Frame for the debris screen in the inlet of a high-vacuum pump. Users pull the screen out to wash it, against about 9 N from its spring clips.

It lies in the flange's recess: 102 mm wide, 4.5 mm deep, with an opening of 99 mm in its floor. Heights count from that floor.
- Domed stainless gauze, its hem 91 to 94 mm in diameter, is spot welded on top of the frame.
- Three clips of 0.8 mm stainless wire are spot welded on top too, with legs at 47.7 to 50 mm from the axis. Their noses snap into a groove in the recess wall and need the frame's top at 1 mm.
- A centring band comes down to 1.8 mm.

No gap over 0.5 mm may open at the edge. Keep the inlet as open as you can. Baked at 100 °C. Yearly need: 1,500.

Everything joins this piece by spot welds, so it is the same kind of metal as gauze and clips: stainless steel 304L. The clips need its top at 1 mm, which is a stock sheet, so a flat ring cut by laser is enough.

The outside is 101.5 mm. That leaves 0.25 mm per side in the recess: loose enough to lift out by hand, too narrow for debris. The ring rests on the floor over 1.25 mm all round.

The bore is a compromise. It should be wide for the gas, but hem and clip legs need metal under them. At 92 mm the ring is 4.75 mm wide. The hem has 1 mm of width to weld on, and the clip legs lie on the ring along their whole length. The opening is then (92 / 99)² = 86% of that of the flange.

There are no holes or bends, so the ring stays flat and washes clean.

The part in CadQuery (millimetres):

```python
"""Screen rim."""

import cadquery as cq

RIM_D, RIM_BORE, RIM_T = 101.5, 92, 1


result = cq.Workplane("XY").circle(RIM_D / 2).circle(RIM_BORE / 2).extrude(RIM_T)
```
